Inside a mains power module, the live circuit must be insulated without being held rigid. All heights are from the mounting face.

The housing is open at the top and about 89.5 x 29.7 mm inside, with screw recesses cutting in at both ends. Its floor is at 5.5 mm, with a 62.6 x 29.4 mm window down to an earthed base at 3 mm. In the window lie tracks 1 mm apart at up to 1,200 V, chips with 0.7 mm slits under their edges, and straps up to 7.6 mm high. The insulation to the base is tested at 2,500 V AC.

Three terminals rise through S-bends, which flex to spare their solder. The bends' level parts reach 11.5 mm, as do four sockets for control tabs. Four thin trigger wires run from the circuit to these tabs. A hard resin layer comes on top, its underside at 13.5 mm. It sets at 130 °C and takes the pull on terminals and tabs. The module must stand -40 to 125 °C, and 40,000 modules are built yearly.

Air left in the narrow gaps could flash over at 1,200 V, so the insulation must flow into them and stay soft afterwards. I chose a two-part silicone gel, poured under vacuum and cured in place. Its lower shape is simply that of the parts it surrounds. A hard resin here would lock the S-bends and load the solder with every change of heat.

The free choice is the level, 12.5 mm. That covers the straps by 4.9 mm, and the sockets and the level parts of the S-bends by 1 mm.

The gap below the hard resin makes itself, because gel swells much more than its housing. The resin is poured onto the gel and sets at 130 °C, while the gel stands swollen; as they cool, the gel draws back. About 15 ml, growing some 0.1% per kelvin, gains 15 x 0.001 x 110 = 1.65 ml from 20 to 130 °C. Spread over roughly 2,200 mm², this is 0.75 mm, so the gap comes out smaller than the 1 mm drawn. The resin's underside then lies at about 12.5 + 0.75 = 13.25 mm, not 13.5 mm, and the resin's drawing must be changed to that. At 125 °C the gel rises again by 0.7 mm, which the gap just takes. The resin must therefore not set before the gel is hot. The gel bears no outside load.

The part in CadQuery (millimetres):

```python
"""Gel."""

import cadquery as cq
from math import radians, tan

LENGTH = 94
WIDTH = 34.2
FIXING_PITCH = 80
TERMINAL_PITCH = 23
DRAFT = 1
SLOPE = tan(radians(DRAFT))
PLAY = 0.1
FIT_PLAY = 0.2
INSIDE_R, INSIDE_CORNER_R = 0.4, 0.6
RECESS_W = 13  # at the seam
FLOOR_Z = 5.5
SEAM_Z = 20
SKIRT_Z = 0.3  # the base stands proud of the housing
SEAM_L, SEAM_W = (size - 2 * (SEAM_Z - SKIRT_Z) * SLOPE for size in (LENGTH, WIDTH))
HOUSING_WALL = 1.8
WINDOW_L, WINDOW_W = 62.6, SEAM_W - 2 * (HOUSING_WALL + (SEAM_Z - FLOOR_Z) * SLOPE)  # opening in the housing's floor
GLUE_H = 0.5  # gap for the glue over the base
BASE_T = 3
SOLDER = 0.1  # each layer
CERAMIC_L, CERAMIC_W, CERAMIC_T = 61, 28, 0.63
FOIL_T, FOIL_R, MARGIN, TRACK_GAP = 0.3, 0.5, 1.2, 1
COPPER_X, COPPER_Y = CERAMIC_L / 2 - MARGIN, CERAMIC_W / 2 - MARGIN
FOIL_Z = BASE_T + SOLDER
CERAMIC_Z = FOIL_Z + FOIL_T
TRACK_Z = CERAMIC_Z + CERAMIC_T
COPPER_Z = TRACK_Z + FOIL_T
TOE_Z = COPPER_Z + SOLDER  # underside of all that is soldered to a track
CHIP, CHIP_T, CHIP_X, CHIP_Y = 18, 0.4, 16.5, 3.3
SPACER, SPACER_T = 17, 0.5
PLATE, PLATE_T, PLATE_CUT, PLATE_R = 15, 1, 5, 0.8
CLIP_W, CLIP_T, CLIP_R, CLIP_Y = 9, 1, 1, 0.5
LINK_W, LINK_T, LINK_R, LINK_ARCH = 1.6, 0.3, 0.3, 0.8
CLIP_HEAD_X, CLIP_KNEE_X, CLIP_TOE_X = 22, 6.8, 0.8
LINK_HEAD_X, LINK_RISE_X, LINK_FALL_X, LINK_TOE_X = 22, 23.6, 25.9, 29.2
BRIDGE_W, BRIDGE_Y, BRIDGE_TURN_X, BRIDGE_KNEE_X, BRIDGE_TOE_X = 6.2, -9.5, 10, -8.5, -16.3
GATE_OFFSET = 6.5  # the gate lies in the chip's corner
PAD_W, PAD_L = 2.6, 10
CHIP_Z = TOE_Z + SPACER_T + SOLDER
PLATE_Z = CHIP_Z + CHIP_T + SOLDER
CLIP_Z = PLATE_Z + PLATE_T + SOLDER
PAD_X, PAD_Y = COPPER_X - PAD_W / 2, COPPER_Y - PAD_L / 2
GEL_Z = 12.5
TERMINAL_T, TERMINAL_R, NECK_W = 1.5, 1.2, 12
LEG_Y = -13.5
KNEE_Y, KNEE_Z = -6.95, 10.75  # S-bend that spares the solder
TAB_W = 2.8
TAB_T = 0.8
TAB_R = 0.4
TAB_X, TAB_Y, TAB_PITCH = 39.7, 11.8, 4.6
SOCKET_W, SOCKET_H, SOCKET_WALL = 10, 6, 1.1
TERMINAL_XS = [-TERMINAL_PITCH, 0, TERMINAL_PITCH]
TAB_XYS = [(TAB_X + k * TAB_PITCH / 2, side * TAB_Y) for side in (-1, 1) for k in (-1, 1)]
FOOT_Z = TOE_Z + TERMINAL_T / 2
TERMINAL_LEG = [(LEG_Y, SEAM_Z), (LEG_Y, KNEE_Z), (KNEE_Y, KNEE_Z), (KNEE_Y, FOOT_Z), (-COPPER_Y, FOOT_Z)]
CLIP_DROP = CLIP_Z - TOE_Z
CLIP_LINE, BRIDGE_LINE = ([(y, z + CLIP_T / 2) for y, z in [(CLIP_HEAD_X, CLIP_Z), (knee, CLIP_Z), (knee - CLIP_DROP, TOE_Z), (toe, TOE_Z)]]
                          for knee, toe in ((CLIP_KNEE_X, CLIP_TOE_X), (BRIDGE_KNEE_X, BRIDGE_TOE_X)))
ARCH_Z = PLATE_Z + LINK_ARCH
LINK_LINE = [(y, z + LINK_T / 2) for y, z in [
    (LINK_HEAD_X, PLATE_Z), (LINK_RISE_X, PLATE_Z), (LINK_RISE_X + LINK_ARCH, ARCH_Z),
    (LINK_FALL_X, ARCH_Z), (LINK_FALL_X + ARCH_Z - TOE_Z, TOE_Z), (LINK_TOE_X, TOE_Z)]]
BRIDGE_EDGES = [[(head, CLIP_HEAD_X), (head, turn), (lane, turn - abs(head - lane))] for head, lane, turn in (
    (BRIDGE_Y - CLIP_Y + CLIP_W / 2, BRIDGE_W / 2, BRIDGE_TURN_X + CLIP_W / 2),
    (BRIDGE_Y - CLIP_Y - CLIP_W / 2, -BRIDGE_W / 2, BRIDGE_TURN_X))]
INNER_X, OUTER_X, STEP_Y = CHIP_X - CHIP / 2, COPPER_X - PAD_W - TRACK_GAP, COPPER_Y - PAD_L - TRACK_GAP
MINUS_TRACK = [(INNER_X, -COPPER_Y), (COPPER_X, -COPPER_Y), (COPPER_X, STEP_Y), (OUTER_X, STEP_Y), (OUTER_X, COPPER_Y), (INNER_X, COPPER_Y)]
AC_TRACK = [(-x, y) for x, y in MINUS_TRACK[::-1]]
PLUS_W = 2 * (INNER_X - TRACK_GAP)
PLATE_OUTLINE = [(-PLATE / 2, -PLATE / 2), (PLATE / 2, -PLATE / 2), (PLATE / 2, PLATE / 2 - PLATE_CUT),
                 (PLATE / 2 - PLATE_CUT, PLATE / 2), (-PLATE / 2, PLATE / 2)]


def plan(inset, corner_r):
    """The case's outline, with a screw recess at each end; inset is counted from its outside at the seam."""
    return (
        cq.Sketch()
        .rect(SEAM_L - 2 * inset, SEAM_W - 2 * inset)
        .push([(-LENGTH / 2, 0), (LENGTH / 2, 0)])
        .slot(LENGTH - FIXING_PITCH, RECESS_W + 2 * inset, mode="s")
        .reset()
        .vertices("<X or >X")
        .fillet(corner_r)
    )


def strip(line, thickness, radius, width):
    """A bent strip, centred across x, along a middle line of (y, z) corners."""
    points = [cq.Vector(*point) for point in line]
    ways = [(b - a).normalized() for a, b in zip(points, points[1:])]
    # Where the straights begin and end
    stations = [(points[0], ways[0])]
    for corner, before, after in zip(points[1:], ways, ways[1:]):
        reach = (radius + thickness / 2) * tan(before.getAngle(after) / 2)
        stations += [(corner - before * reach, before), (corner + after * reach, after)]
    stations.append((points[-1], ways[-1]))
    near, far = ([(p.x - way.y * side, p.y + way.x * side) for p, way in stations]
                 for side in (thickness / 2, -thickness / 2))
    bent = cq.Workplane("YZ", origin=(-width / 2, 0, 0)).moveTo(*far[0])
    for side in (near, far[::-1]):
        bent = bent.lineTo(*side[0]).lineTo(*side[1])
        for start, end in zip(side[2::2], side[3::2]):
            bent = bent.tangentArcPoint(start, relative=False).lineTo(*end)
    return bent.close().extrude(width)


def plate(outline, radius, thickness):
    """A flat piece with rounded corners."""
    return cq.Workplane().polyline(outline).close().extrude(thickness).edges("|Z").fillet(radius)


def rectangle(length, width):
    return [(-length / 2, -width / 2), (length / 2, -width / 2), (length / 2, width / 2), (-length / 2, width / 2)]


def place(piece, position, turn=0):
    return piece.rotate((0, 0, 0), (0, 0, 1), turn).translate(position)


def make_tracks():
    gate_pad = plate(rectangle(PAD_W, PAD_L), FOIL_R, FOIL_T)
    return (
        plate(AC_TRACK, FOIL_R, FOIL_T)
        .union(plate(rectangle(PLUS_W, 2 * COPPER_Y), FOIL_R, FOIL_T))
        .union(plate(MINUS_TRACK, FOIL_R, FOIL_T))
        .union(gate_pad.translate((-PAD_X, PAD_Y, 0)))
        .union(gate_pad.translate((PAD_X, PAD_Y, 0)))
        .translate((0, 0, TRACK_Z))
    )


def make_anode_spacer():
    """Lifts the chip's edge off the track, against flashover."""
    return plate(rectangle(SPACER, SPACER), PLATE_R, SPACER_T)


def make_thyristor_chip():
    """Anode below; cathode on top, with the gate in its +x +y corner."""
    return cq.Workplane().box(CHIP, CHIP, CHIP_T, centered=(True, True, False))


def make_cathode_plate():
    """Spreads the current over the cathode; its cut corner clears the gate."""
    return plate(PLATE_OUTLINE, PLATE_R, PLATE_T)


def make_cathode_bridge():
    """Carries the current of chip 2 over the plus track to the foot of the AC terminal."""
    right, left = BRIDGE_EDGES
    lane = strip([(left[-1][1], BRIDGE_LINE[0][1]), *BRIDGE_LINE[1:]], CLIP_T, CLIP_R, BRIDGE_W)
    return (
        cq.Workplane(origin=(0, 0, CLIP_Z))
        .polyline([*left, (BRIDGE_W / 2, left[-1][1]), *right[::-1]])
        .close()
        .extrude(CLIP_T)
        .union(lane)
    )


def on_chips(piece, z):
    """One piece at each chip."""
    return place(piece, (-CHIP_X, CHIP_Y, z), 90).union(place(piece, (CHIP_X, CHIP_Y, z)))


def solder(under, over):
    """The layer between two levels of the circuit."""
    return under.translate((0, 0, SOLDER)).intersect(over.translate((0, 0, -SOLDER)))


def make_room():
    """The housing's inside up to the gel's surface, with the window to the base."""
    draw = (SEAM_Z - GEL_Z) * SLOPE
    room = (
        cq.Workplane(origin=(0, 0, GEL_Z))
        .placeSketch(plan(HOUSING_WALL + draw, INSIDE_CORNER_R - draw))
        .extrude(FLOOR_Z - GEL_Z, taper=DRAFT)
    )
    window = (
        cq.Workplane(origin=(0, 0, FLOOR_Z))
        .placeSketch(cq.Sketch().rect(WINDOW_L, WINDOW_W).vertices().fillet(INSIDE_R))
        .extrude(BASE_T + GLUE_H - FLOOR_Z, taper=DRAFT)
    )
    # It stays out of the glue's gap
    bottom = cq.Workplane(origin=(0, 0, BASE_T)).box(
        WINDOW_L - FIT_PLAY, WINDOW_W - FIT_PLAY, GLUE_H, centered=(True, True, False))
    return room.union(window).union(bottom)


def make_sockets():
    """Sockets for the tabs' feet."""
    holes = (
        cq.Workplane(origin=(0, 0, FLOOR_Z + SOCKET_H))
        .pushPoints(TAB_XYS)
        .rect(*(size + 2 * (PLAY + SOCKET_H * SLOPE) for size in (TAB_T, TAB_W)))
        .extrude(-SOCKET_H, taper=DRAFT)
    )
    return (
        cq.Workplane(origin=(0, 0, FLOOR_Z))
        .pushPoints(TAB_XYS)
        .rect(TAB_T + 2 * (PLAY + SOCKET_WALL), SOCKET_W)
        .extrude(SOCKET_H, taper=DRAFT)
        .cut(holes)
    )


def make_tabs():
    """The tabs' feet, up to the seam."""
    return (
        cq.Workplane(origin=(0, 0, FLOOR_Z))
        .pushPoints(TAB_XYS)
        .box(TAB_T, TAB_W, SEAM_Z - FLOOR_Z, centered=(True, True, False))
        .edges("|X and <Z")
        .fillet(TAB_R)
    )


def make_gel():
    """Insulates the circuit, beds the trigger wires and leaves the S-bends free to give."""
    # The back foil, with the solder under it
    foil = plate(rectangle(2 * COPPER_X, 2 * COPPER_Y), FOIL_R, SOLDER + FOIL_T).translate((0, 0, BASE_T))
    ceramic = cq.Workplane(origin=(0, 0, CERAMIC_Z)).box(CERAMIC_L, CERAMIC_W, CERAMIC_T, centered=(True, True, False))
    tracks = make_tracks()
    spacers = on_chips(make_anode_spacer(), TOE_Z)
    chips = on_chips(make_thyristor_chip(), CHIP_Z)
    plates = on_chips(make_cathode_plate(), PLATE_Z)

    link = strip(LINK_LINE, LINK_T, LINK_R, LINK_W)
    strips = (
        place(strip(CLIP_LINE, CLIP_T, CLIP_R, CLIP_W), (0, CLIP_Y, 0), 90)
        .union(place(make_cathode_bridge(), (0, BRIDGE_Y, 0), -90))
        .union(place(link, (0, CHIP_Y + GATE_OFFSET, 0), 90))
        .union(place(link, (0, CHIP_Y + GATE_OFFSET, 0), -90))
    )

    terminal = strip(TERMINAL_LEG, TERMINAL_T, TERMINAL_R, NECK_W)
    feet = cq.Workplane()
    for x, turn in zip(TERMINAL_XS, (0, 180, 0)):
        feet = feet.add(place(terminal, (x, 0, 0), turn))

    sunk = cq.Workplane()
    for piece in (foil, ceramic, tracks, spacers, chips, plates, strips, feet):
        sunk = sunk.add(piece.solids())
    # It stays out of the layers of solder
    for under, over in ((tracks, spacers.union(strips).union(feet)), (spacers, chips),
                        (chips, plates.union(strips)), (plates, strips)):
        sunk = sunk.add(solder(under, over).solids())

    return make_room().cut(make_sockets()).cut(make_tabs()).cut(sunk)


result = make_gel()
```
